Two flat sides and a crossbar make the arm that presses a pallet down. Please design the side; the same part is used left and right. Measure from the shaft's axis with the arm shut: forward toward the pallet, and up.

- The shaft ends in a 14 mm square that drives the arm. With the arm shut, the square's sides lie level and upright. The square is 8 mm long and begins 1 mm out from the housing's side.
- The crossbar is 40 mm long in the forward direction and 20 mm high, centred 96 mm forward and 42 mm up. Its end has two M6 threads, 10 mm before and behind that centre.
- The pallet begins 72 mm forward. Its top lies at most 17 mm up.

The pad under the crossbar presses with up to 1.5 kN, half on each side. The arm swings open through 90° in 2.5 s, outdoors. Four per vehicle, 200 a year.

Each side carries 0.75 kN at 96 mm, so the square has to pass on 72 N m without wearing loose. That asks for steel and for the full width of the square's 8 mm, so I cut the cheek from 8 mm S355.

The shape is a crank. A hub 54 mm wide at the shaft's axis surrounds the square, and from it an arm 31 mm high runs forward at a higher level. Its lower edge lies 21 mm up, 4 mm above the tallest pallet, so only the pad touches. Its top is level with the crossbar's. Where the arm leaves the hub, about 60 mm from the load, 45 N m on 1.28 cm³ gives 35 MPa. Outer corners are rounded, as hands and loads come near.

The laser cuts the outline and a round start; the square is then broached to 14.05 mm, so the arm has hardly any shake. Two 6.6 mm holes take the crossbar's screws. Being flat and symmetrical through its thickness, one part fits both sides.

The part in CadQuery (millimetres):

```python
"""Arm cheek."""

import cadquery as cq

PALLET_H = 120
GRIP_T = 2
PALLET_TOP = GRIP_T + PALLET_H
CLAMP_PIVOT = 108
ARM_T, ARM_HUB, ARM_TIP, ARM_HIGH, BRIDGE = 8, 24, 116, 31, (40, 20)
PAD_T = 24
PAD_SQUEEZE = 6
BRIDGE_Y = ARM_TIP - BRIDGE[0] / 2
BRIDGE_Z = PALLET_TOP + PAD_T - PAD_SQUEEZE + BRIDGE[1] / 2
BRIDGE_SCREWS = [(-10, 0), (10, 0)]
SHAFT_SQUARE = 14
BROACHED = 0.05


def shape(points, thickness):
    """A closed outline, extruded about XY; the third number at a corner rounds it."""
    body = (
        cq.Workplane("XY", origin=(0, 0, -thickness / 2))
        .polyline([p[:2] for p in points])
        .close()
        .extrude(thickness)
    )
    for x, y, radius in points:
        body = body.edges(cq.selectors.NearestToPointSelector((x, y, 0))).fillet(radius)
    return body


high = BRIDGE_Z + BRIDGE[1] / 2 - CLAMP_PIVOT
low = high - ARM_HIGH
cheek = (
    shape([(-ARM_HUB, -ARM_HUB, 22), (ARM_HUB, -ARM_HUB, 22), (ARM_HUB + 12, low, 12), (ARM_TIP, low, 2), (ARM_TIP, high, 3), (4, high, 14), (-ARM_HUB, 14, 20)], ARM_T)
    .faces(">Z")
    .workplane(origin=(0, 0, 0))
    .rect(SHAFT_SQUARE + BROACHED, SHAFT_SQUARE + BROACHED)
    .cutThruAll()
    .faces(">Z")
    .workplane(origin=(0, 0, 0))
    .pushPoints([(BRIDGE_Y + y, BRIDGE_Z - CLAMP_PIVOT) for y, _ in BRIDGE_SCREWS])
    .hole(6.6)
)

result = cheek
```
